In a robot vacuum the brush housing floats over the floor, while the dust bin stays fixed. An air-tight link must join them without holding the housing up.
- Datum: centre of the housing's outlet. Air flows rearward.
- Outlet and the fixed wall's inlet are alike: 72 × 17 mm, corners of 4 mm, face to face 12.2 mm apart. Each has a land about 3 mm wide round it, flat except at the outlet's short sides, where it rounds off at a radius of 3.5 mm.
- From its middle place the outlet rises 6.8 mm while moving 3 mm away from the wall, and sinks 2.7 mm while moving 1 mm nearer. It tilts by 4.6° and 1.8°.
- The housing presses on the floor with only 1.6 N.
- Suction inside: 5,000 Pa. Dust and grit pass through.
- The robot's roof lies 16 mm above the openings. Loose leads, up to 1.3 mm thick, cross under it, 13.5 mm above the openings.
- 60,000 a year.

With 1.6 N to spare, the link has to bend and not stretch. It is a bellows of soft EPDM, 30 Shore A, pressed round a core that it is then stripped off.

Two folds, each 8 mm deep, lie between the end flanges. Their four flanks measure about 8.4 mm each, 34 mm in all. At the highest place the ends are √(15.2² + 6.8²) = 17 mm apart, so the folds open but are never pulled straight.

The flanks are 0.8 mm thick. Crests and valleys are 1.2 mm, which stiffens the rings against the suction. The air way keeps its full 72 × 17 mm, because the folds stand outward. They reach 9.2 mm past the opening, which leaves 6.8 mm under the roof, as much as the outlet rises. Under the leads only 4.3 mm are left, and the fold beside the outlet rises by about ¾ × 6.8 = 5.1 mm, so it would rub on them. The leads must be led past the ends of the folds, at least 46 mm from the opening's middle, and clipped to the roof there, so that they cannot stray back.

Flanges 1.2 mm thick and 2.8 mm wide are glued to the two lands. At the outlet's rounded short sides a flat flange would stand off by 0.8 mm halfway across the land and by 3.5 mm at its edge. That is too much to leave to glue. So the flange has a lip there that follows the rounding of 3.5 mm radius 2 mm back, and gives the glue a width of 2.9 mm. The lip ends 0.6 mm thick; carried on to the end of the rounding, it would thin to 0.3 mm and tear easily as it is stripped off the core. Before the mould is made, a test must show that the joint stays tight. The force at the roller is still to be measured: if it is too high, the housing will not sink fully.

The model, in CadQuery:

```python
"""Bellows. Of 30 Shore A, with deep folds, so that the housing floats by its own weight; glued to the housing's outlet and to the fixed wall.
The datum, the centre of the outlet, lies at (-7, 51, 50.5) here; air flows along +y, and z points up."""

import math
import cadquery as cq

ROLLER_X = (-84, 70)
ROLLER_MID = sum(ROLLER_X) / 2
THROAT_Y = 51
INLET_HALF = 36
INLET_Z = (42, 59)
INLET_WALL_Y = (62.9, 65.3)
BELLOWS_WALL, BELLOWS_DEPTH, BELLOWS_FOLDS, BELLOWS_FLANGE, BELLOWS_FLAT = 0.8, 8, 2, 1.2, 1.2  # flat: the thickness at crests and valleys
OUTLET_HALF, OUTLET_R, BELLOWS_LIP = 38.5, 3.5, 2  # the outlet's short sides and their rounding; how far back the flange's lips follow it


def inlet(grow, start, end, lean=0, r=4):
    """The inlet's outline, grown, extruded along y from one level to another; it narrows toward the end by the lean."""
    outline = (
        cq.Sketch()
        .rect(2 * (INLET_HALF + grow), INLET_Z[1] - INLET_Z[0] + 2 * grow)
        .vertices()
        .fillet(r + grow)
    )
    plane = cq.Plane(
        origin=(ROLLER_MID, start, sum(INLET_Z) / 2),
        xDir=(1, 0, 0),
        normal=(0, 1 if end > start else -1, 0),
    )
    return cq.Workplane(plane).placeSketch(outline).extrude(abs(end - start), taper=lean)


BELLOWS_Y = (THROAT_Y - 0.1, INLET_WALL_Y[0] + 0.4)
FOLD_FLANK = (BELLOWS_Y[1] - BELLOWS_Y[0] - 2 * BELLOWS_FLANGE) / (2 * BELLOWS_FOLDS)
FOLD_SLOPE = math.degrees(math.atan2(BELLOWS_DEPTH, FOLD_FLANK))
FOLD_WALL = BELLOWS_WALL / math.cos(math.radians(FOLD_SLOPE))


def folds(grow):
    """Flanks that widen from each valley of the bellows to the crests beside it, and the flat of the valleys."""
    crests = [BELLOWS_Y[0] + BELLOWS_FLANGE + (2 * k + 1) * FOLD_FLANK for k in range(BELLOWS_FOLDS)]
    solid = inlet(FOLD_WALL - BELLOWS_FLAT, crests[0], crests[-1])
    for y in crests:
        for way in (1, -1):
            solid = solid.union(inlet(grow, y + way * FOLD_FLANK, y, -FOLD_SLOPE))
    return solid


bellows = (
    inlet(2.8, BELLOWS_Y[0], BELLOWS_Y[0] + BELLOWS_FLANGE)
    .union(inlet(2.8, BELLOWS_Y[1], BELLOWS_Y[1] - BELLOWS_FLANGE))
    .union(folds(FOLD_WALL))
    .intersect(inlet(BELLOWS_DEPTH + BELLOWS_FLAT, *BELLOWS_Y))
    .cut(folds(0))
)

# Lips of the first flange, which follow the rounding of the outlet's short sides
outlet = (
    cq.Workplane("XY", origin=(ROLLER_MID, BELLOWS_Y[0] - 5, INLET_Z[0] - 5))
    .rect(2 * OUTLET_HALF, 10)
    .extrude(INLET_Z[1] - INLET_Z[0] + 10)
    .edges("|Z")
    .fillet(OUTLET_R)
)
result = (
    bellows.union(inlet(2.8, BELLOWS_Y[0], BELLOWS_Y[0] - BELLOWS_LIP))
    .cut(outlet)
    .cut(inlet(0, BELLOWS_Y[0] - BELLOWS_LIP, BELLOWS_Y[1]))
)
```
